A robot's computer and its I/O board need a place above the lift's servo motor. Datum: a point on the base plate's top face, on the robot's centreline.

The servo lies lengthwise along the centreline, 60 wide, and reaches 64 high. Its plugs stand out to 42 from the centreline on the computer's side; from there a lead rises to 80 and runs lengthwise, 58 from the centreline. The base plate has four M5 threads, at ±65 lengthwise and ±138 across, and frame ribs, welded to the plate, stand at ±149 across. The hood's underside is at 190, and the equipment with its leads needs 85 above its seat. From 36 past the datum, toward the robot's near end, the lower deck takes over from the hood: its underside is at 162, and the equipment with its leads needs 72 there.

The computer (0.75 kg, 164 × 100 over its ears) has M4 holes 148 × 80 apart. The board (140 × 100) stands on M3 posts, 130 × 90 apart, with two more on its short centreline, 62 apart. Both must come off from above with the servo in place. 200 a year.

The shelf is a bridge, and one bent sheet makes it: a flat top, two legs and two outward feet, in 2 mm steel, zinc plated.

The top lies 84 above the base plate, so its underside at 82 clears the lead beside the servo. Nuts and screw ends hang down to 79, but at least 36 to the side of that lead. The equipment still has 106 mm below the hood, and 78 below the deck, where it needs 72. It is 250 wide, which takes computer and board side by side, and 170 long for the computer's 164.

The feet reach out to 143, 6 short of the ribs, since the ribs' weld fillets are about 4 wide: feet out to 147 would stand 2 into them and not lie flat. At 143 there is still 2.25 of sheet outside the screw holes. Their screws sit outside the legs, where a key goes straight down past the shelf's edge.

Nobody can hold a nut under the shelf once the servo is in. So self-clinching nuts are pressed into the top: four M4 for the computer and six M3 for the board's posts. Their holes are laser-cut with the blank. The nuts go in after bending and plating.

The model, in build123d:

```python
"""Control shelf."""

import math
from functools import cache
from build123d import *

SKIN = 2  # sheet thickness
CLEARANCE = 30
BASE_T = 8
FLOOR_Z = CLEARANCE + BASE_T
SHELF_X, SHELF_L, SHELF_W, SHELF_TOP, SHELF_FOOT, SHELF_SCREW_Y, SHELF_SCREWS = -272, 170, 250, 122, 143, 138, 130  # the feet end clear of the ribs' weld fillets
COMPUTER_Y, COMPUTER_SCREWS = 62, (148, 80)
BOARD_Y = -60
BOARD_SCREWS = (130, 90)
BOARD_PROP = 31
CLEAR = {3: 3.4, 4: 4.5, 5: 5.5, 6: 6.6, 8: 9, 10: 11}
CLINCH = {3: (4.2, 6.3, 1.5), 4: (5.4, 7.9, 2)}  # self-clinching nuts: hole, outside, height
SIDES, CORNERS = (1, -1), ((1, 1), (-1, 1), (-1, -1), (1, -1))


def grid(dx, dy, x=0, y=0):
    return [(x + a * dx / 2, y + b * dy / 2) for a, b in CORNERS]


def fold_line(path, t, radii, shift):
    """Lines and arcs along a bent strip, shift to the left of its middle. path: the middle's corners; radii: inside each bend."""
    path = [Vector(p) for p in path]
    ways = [(b - a).normalized() for a, b in zip(path, path[1:])]
    lefts = [Vector(-w.Y, w.X) for w in ways]
    edges, last = [], path[0] + lefts[0] * shift
    for k, radius in enumerate(radii):
        turn = math.atan2(ways[k].cross(ways[k + 1]).Z, ways[k].dot(ways[k + 1]))
        middle = math.copysign(radius + t / 2, turn)
        centre = path[k + 1] - ways[k] * middle * math.tan(turn / 2) + lefts[k] * middle
        a, b, c = (centre - left * (middle - shift) for left in (lefts[k], (lefts[k] + lefts[k + 1]).normalized(), lefts[k + 1]))
        edges += [Edge.make_line(last, a)] if (a - last).length > 1e-6 else []
        edges.append(Edge.make_three_point_arc(a, b, c))
        last = c
    return edges + [Edge.make_line(last, path[-1] + lefts[-1] * shift)]


def folded(plane, path, t, radii):
    """Section of a bent sheet piece, on the plane."""
    left, right = (fold_line(path, t, radii, s * t / 2) for s in SIDES)
    ends = [Edge.make_line(left[0] @ 0, right[0] @ 0), Edge.make_line(left[-1] @ 1, right[-1] @ 1)]
    return plane * Face(Wire(left + right + ends))


def hat(half_width, top, foot, reach, t):
    """Middle line of a strap that stands on two outward feet; half_width and top are outside sizes."""
    leg, low, high = half_width - t / 2, foot + t / 2, top - t / 2
    return [(-reach, low), (-leg, low), (-leg, high), (leg, high), (leg, low), (reach, low)]


def cut_holes(places, steps, point=True):
    """Stepped holes that go down -z of each place: (diameter, depth) for each step, ending in the drill's point."""
    outline = [(0, 0)] + [(d / 2, -z) for (d, low), top in zip(steps, [0, *(z for _, z in steps)]) for z in (top, low)]
    outline.append((0, -steps[-1][1] - point * steps[-1][0] / 2 / math.tan(math.radians(59))))
    with Locations(*places):
        add(Solid.revolve(Face(Wire.make_polygon([(r, 0, z) for r, z in outline])), 360, Axis.Z), mode=Mode.SUBTRACT)


def through(places, d, thickness):
    cut_holes(places, [(d, thickness)], point=False)


def top(z, points):
    return [Pos(x, y, z) for x, y in points]


SHELF_HOLES = grid(SHELF_SCREWS, 2 * SHELF_SCREW_Y, SHELF_X)
COMPUTER_HOLES = grid(*COMPUTER_SCREWS, 0, COMPUTER_Y)
BOARD_HOLES = grid(*BOARD_SCREWS) + [(0, s * BOARD_PROP) for s in SIDES]
CONTROL_SHELF_FOLD = (Plane.YZ, hat(SHELF_W / 2, SHELF_TOP - FLOOR_Z, 0, SHELF_FOOT, SKIN), SKIN, [SKIN] * 4)


@cache
def make_control_shelf():
    high = SHELF_TOP - FLOOR_Z
    with BuildPart() as shelf:
        extrude(folded(*CONTROL_SHELF_FOLD), SHELF_L / 2, both=True)
        through(top(SKIN, [(x - SHELF_X, y) for x, y in SHELF_HOLES]), CLEAR[5], SKIN)
        through(top(high, COMPUTER_HOLES), CLINCH[4][0], SKIN)
        through(top(high, [(x, y + BOARD_Y) for x, y in BOARD_HOLES]), CLINCH[3][0], SKIN)
    return shelf.part


result = make_control_shelf()
```
